- 60,000 a year, for the rear end of a telescoping server rail.
- Job: cushion the middle member as it shuts, and hold the inner member shut by light friction.
- Datum: the centre of an upright steel tab, with heights from the rail's back.
- Tab: 14 mm wide, 1.2 mm thick, free from height 2.4 to 9.8, then a head 15.2 mm wide.
- Two stiffening darts at the tab's front foot: 4 mm wide, 8 mm apart, up to height 3.8.
- Middle member: its rear edge must come to rest 2.8 mm in front of the datum.
- Inner member: two legs pass either side. Their inner faces are 20.9 mm apart and close to 19.9 over the last 6 mm; shut, they end 5.4 mm behind the datum.
- Hold wanted: about 7 to 15 N a rail.
- It must go on by hand, without glue. Dry room, some grease.

It has to stretch over the tab's head, soften a knock and grip two steel legs, so it is one block of rubber. I choose NBR because grease is near, and press it in a compression mould round a blade that forms the slot.

The slot is 1.2 × 14 mm, the size of the tab. The 15.2 mm head stretches it by 0.6 mm a side on the way over and then keeps the block on. The block is 7.4 mm high, to fill the tab, and 5.6 mm thick, which puts its front face 2.8 mm ahead of the datum.

Its length of 21.2 mm sets the hold. The pinched ends of the legs squeeze past by almost 0.7 mm a side and then rest with about 0.2 mm. The ends are half-round, so the legs ride on from either direction. The force is to be tested.

Two notches, 4.6 mm wide, clear the darts at the foot. The long faces have shallow hollows, 0.6 mm deep.

CAD program (CadQuery, mm):

```python
"""Bumper. The origin is the tab's centre at the bumper's foot, 2.4 mm above the rail's back; -x is the front."""

import cadquery as cq

T, R = 1.2, 1.2  # the tab's thickness and the inside radius of the bend at its foot
DART_H = 2.6
DART_W = 4
DART_PITCH = 8
TAB_W = 14
BUMPER_W, BUMPER_T, BUMPER_Z, BUMPER_H = 21.2, 5.6, T + R, 7.4  # the inner member's tips squeeze past its ends and hold the slide shut
WAVE_R, WAVE_DEPTH, DART_PLAY = 3, 0.6, 0.3

bumper = (
    cq.Workplane("XY")
    .slot2D(BUMPER_W, BUMPER_T, 90)
    .rect(T, TAB_W)
    .extrude(BUMPER_H)
    .rarray(BUMPER_T + 2 * (WAVE_R - WAVE_DEPTH), DART_PITCH, 2, 2)
    .circle(WAVE_R)
    .cutBlind(BUMPER_H)
)

# notches over the tab's darts
notches = (
    cq.Workplane("XY")
    .pushPoints([(-BUMPER_T / 2, -DART_PITCH / 2), (-BUMPER_T / 2, DART_PITCH / 2)])
    .rect(BUMPER_T, DART_W + 2 * DART_PLAY)
    .extrude(T + DART_H - BUMPER_Z)
)

result = bumper.cut(notches)
```
